- Four of these hold a fan unit to the front of a brazed cooler core: two on top, two underneath. Yearly need: 24,000.
- Datum: the core's front edge. The core offers flat clad aluminium plates, 33 mm deep, above and below.
- Upper pair: an M4 screw with a 12 mm washer, 10 mm in front of the edge. Lower pair: a 4 mm peg, 6 mm in front, in a rubber grommet made for a 6 mm hole in 2 mm sheet.
- The same part should serve in all four places.
- The core's position may scatter by up to 1 mm at the screws.
- Nothing may reach further forward than 20 mm.
- The fan unit weighs up to 1.5 kg, with its centre of mass 45 mm in front of the edge.
- It must stay in place on the core through a furnace at about 600 °C.

One hole has to suit a screw and a grommet. At 6 mm it takes the grommet as it is, and gives the M4 screw 1 mm of play each way under its wide washer.

The tab is stamped from 2 mm bare 3003, which the grommet calls for, and the core's cladding brazes it. It is 20 mm wide. The tail runs 33.5 mm back from the hole, so at least 23 mm of it lies on the core. Two 2.5 mm holes there take the tacks that hold it in the furnace.

For strength I let the upper pair carry everything. Each takes 7.4 N, acting 35 mm in front of the hole. Across the hole 14 mm of metal is left, so the stress is 7.4 × 35 / (14 × 2² / 6) = 28 MPa, against 40 MPa yield once soft. In service the lower pegs relieve it.

The nose is a shallow arc 9.5 mm ahead of the hole, inside the 20 mm limit.

The model, in CadQuery:

```python
"""Tab. The origin is the centre of the 6 mm hole, and forward is -Y: the core's front edge lies at Y = 10 for the upper pair and at Y = 6 for the lower."""

import cadquery as cq

TAB_W = 20
TAB_T = 2
TAB_HOLE = 6  # wide enough for the scatter of a brazed core
TAB_NOSE, TAB_TAIL, TAB_ARC = 9.5, 33.5, 5
TACK_D, TACKS = 2.5, [(-5.5, 24), (5.5, 24)]  # holes for the tacks that hold a tab in the furnace

half, shoulder = TAB_W / 2, TAB_ARC - TAB_NOSE
tab = (
    cq.Workplane("XY")
    .moveTo(-half, shoulder)
    .lineTo(-half, TAB_TAIL)
    .lineTo(half, TAB_TAIL)
    .lineTo(half, shoulder)
    .threePointArc((0, -TAB_NOSE), (-half, shoulder))
    .close()
    .extrude(TAB_T)
    .edges("|Z")
    .fillet(TAB_T / 2)
    .faces(">Z")
    .workplane(origin=(0, 0, 0))
    .hole(TAB_HOLE)
    .pushPoints(TACKS)
    .hole(TACK_D)
)

result = tab
```
